Please design the hand grip of a drill's second handle. Turning it by hand must also tighten the handle's clamp.

Datum: the end face of the clamp's column, from which the grip hangs. The face is 25.4 mm across, with a spigot 21.1 mm across that stands out 4 mm. The clamp is PA6-GF30. An M8 bolt comes down through the middle and ends 32 mm below the face; its head can't turn. It takes a standard M8 nut, 13 mm across flats and 6.8 mm high.

Users tighten it to about 3 Nm. They then push with up to 150 N in any direction at the middle of the hand, about 73 mm below the face, and the joint must not rock open. Allow 100 mm for a gloved hand, which must not slip up toward the drill. 100,000 a year.

The grip acts as the nut's handle, so I mould it in PA6-GF30 round a steel M8 nut. The nut sits 20.5 to 27.3 mm below the face, where the bolt's thread runs right through it.

A hub slips over the spigot with its 21.5 mm bore and ends 1 mm short of the column's face. The gap takes a PTFE-lined steel washer, 21.6 x 25.4 x 1 mm, which goes over the spigot first, with its lining toward the hub. The hub rubs on it at a mean radius of 11.7 mm, with a friction of about 0.1, and the thread adds 0.8 mm to the lever. Tightening to 3 Nm so pulls with 3 / (0.0008 + 0.1 x 0.0117) = 1,520 N. On a face of 12.7 mm radius the joint then tips at 19 Nm, while 150 N at 73 mm gives 11.

Without the washer, dry PA6 rubs on PA6 with a friction of about 0.3. The pull is then only 3 / (0.0008 + 0.3 x 0.0117) = 700 N, and the joint rocks open at 8.8 Nm, 2 Nm short of the need.

The hand has about 100 mm of length, 31 to 35 mm thick, between a 60 mm guard and a flared end. Eight ribs stiffen the guard from above. Grooves and shallow panels on both sides help the hold.

Inside, a hollow about 27 mm across is open at the lower end. It avoids a thick section that would sink, and leaves the nut in its own tube.

CAD program (CadQuery, mm):

```python
"""Side grip. z runs up from the axis of the drill's spindle; the column's end face, the brief's datum, is at z = -42."""

import math

import cadquery as cq

RELIEF = 0.6
FLUTE, PANEL_CORNER = 1.3, 2
BOLT_HOLE = 9
HEX_AF = 13
NUT_H = 6.8
COLUMN_D = 25
COLUMN_Z = -42
WASHER_T = 1  # PTFE-lined, between the column's face and the hub
GUARD_D, GUARD_Z, GUARD_RIBS, HUB_BORE = 60, (-61.5, -55.5), 8, 21.5
SIDE_GRIP = [(15.3, -65), (15.6, -76), (16.5, -92), (17.4, -115), (17.4, -135), (16.7, -152), (15.9, -166)]  # radius, z
SIDE_GRIP_END, SIDE_GRIP_BORE = [(17.3, -168), (18.9, -172), (18.9, -178), (17.5, -180)], 27
SIDE_PAD = [(7.5, -71.8), (12.3, -80), (25, -80), (25, -157), (13.5, -157), (9, -164.5)]  # half width, z
SIDE_PANEL = [(7.3, -79), (12, -96), (7.6, -100.5), (7.6, -135), (12, -140), (7.3, -156.5)]  # half width, z
SIDE_MARK, SIDE_MARKS_Z = (12, 2), (-76.3, -159.5)
SIDE_GROOVES, SIDE_GROOVE_X, SIDE_GROOVE_Z, SIDE_GROOVE_PITCH, SIDE_GROOVE = 11, 8.8, -102.5, 3.1, (12, 1.1)
NUT_TOP, NUT_LIP = GUARD_Z[0] - 1, 2  # the nut is moulded in


def turned(*steps):
    """A solid of revolution about z, from the corners (radius, z) of its section."""
    return cq.Workplane("XZ").polyline(steps).close().revolve()


def across():
    """The workplane at the back of the grip, to extrude through to the front."""
    return cq.Workplane("XZ", origin=(0, GUARD_D / 2, 0))


def frame(corners):
    """The flute round a panel."""
    panel = across().polyline(corners).close().extrude(GUARD_D).edges("|Y").fillet(PANEL_CORNER)
    inside = across().polyline(corners).close().offset2D(-FLUTE, "intersection").extrude(GUARD_D)
    return panel.cut(inside)


def side_grip_hollow():
    """The hollow of the grip, open below, with the tube that holds the nut."""
    r, end = SIDE_GRIP_BORE / 2, SIDE_GRIP_END[-1][1]
    mouth, nut, hole = SIDE_GRIP_END[0][1] - 1, NUT_TOP - NUT_H, BOLT_HOLE / 2
    return turned((0, end - 1), (r + 2.2, end - 1), (r + 2, mouth - 3), (r + 0.2, mouth + 3), (r - 0.9, NUT_TOP), (HUB_BORE / 2 - 0.4, NUT_TOP),
                  (HUB_BORE / 2 - 0.6, nut - NUT_LIP), (hole + 0.1, nut - NUT_LIP), (hole, nut), (0, nut))


def make_hexagon_head(height):
    r = HEX_AF / 2
    head = cq.Workplane("XY").polygon(6, HEX_AF / math.cos(math.pi / 6)).extrude(height)
    return head.intersect(turned((0, 0), (r, 0), (r + 1.4, 0.8), (r + 1.4, height - 0.8), (r, height), (0, height)))


guard, (under, rim), floor, end = GUARD_D / 2, GUARD_Z, GUARD_Z[0] + 2.5, SIDE_GRIP_END[-1][1]

pad, panel = (frame([*[(-x, z) for x, z in side], *side[::-1]]) for side in (SIDE_PAD, SIDE_PANEL))
marks = across().pushPoints([(0, z) for z in SIDE_MARKS_Z]).rect(*SIDE_MARK).extrude(GUARD_D).edges("|Y").fillet(0.5)
grooves = (
    across()
    .pushPoints([(way * (SIDE_GROOVE_X + SIDE_GROOVE[0] / 2), SIDE_GROOVE_Z - k * SIDE_GROOVE_PITCH) for way in (-1, 1) for k in range(SIDE_GROOVES)])
    .rect(*SIDE_GROOVE)
    .extrude(GUARD_D)
)
under_skin = (
    cq.Workplane("XZ")
    .spline([(r - RELIEF, z) for r, z in SIDE_GRIP])
    .polyline([(0, SIDE_GRIP[-1][1]), (0, SIDE_GRIP[0][1])], includeCurrent=True)
    .close()
    .revolve()
)
sunk = pad.union(panel).union(marks).union(grooves).cut(under_skin)

grip = (
    cq.Workplane("XZ")
    .spline(SIDE_GRIP)
    .polyline([*SIDE_GRIP_END, (0, end), (0, floor), (HUB_BORE / 2 - 0.2, floor), (HUB_BORE / 2, COLUMN_Z - WASHER_T), (COLUMN_D / 2 + 0.2, COLUMN_Z - WASHER_T),
               (13.8, -49), (14.2, floor), (guard - 2.8, floor), (guard - 2.5, rim), (guard - 1.3, rim), (guard, floor + 1), (guard, under + 1), (guard - 0.7, under + 0.3),
               (16, under - 0.7)], includeCurrent=True)
    .close()
    .revolve()
    .cut(sunk)
)

rib = (
    cq.Workplane("XY", origin=(guard - 2 - (guard - 14) / 2, 0, floor))
    .rect(guard - 14, 2.2)
    .extrude(6, taper=1)
)
above = cq.Workplane(cq.Plane(origin=(guard - 2.5, 0, rim), normal=(0.17, 0, 1))).rect(GUARD_D, GUARD_D).extrude(10)
rib = rib.cut(above)
for k in range(GUARD_RIBS):
    grip = grip.union(rib.rotate((0, 0, 0), (0, 0, 1), k * 360 / GUARD_RIBS))

grip = grip.cut(side_grip_hollow()).cut(make_hexagon_head(NUT_H).translate((0, 0, NUT_TOP - NUT_H)))
grip = grip.cut(turned((0, NUT_TOP), (BOLT_HOLE / 2, NUT_TOP), (BOLT_HOLE / 2 + 0.1, floor), (0, floor)))

result = grip
```
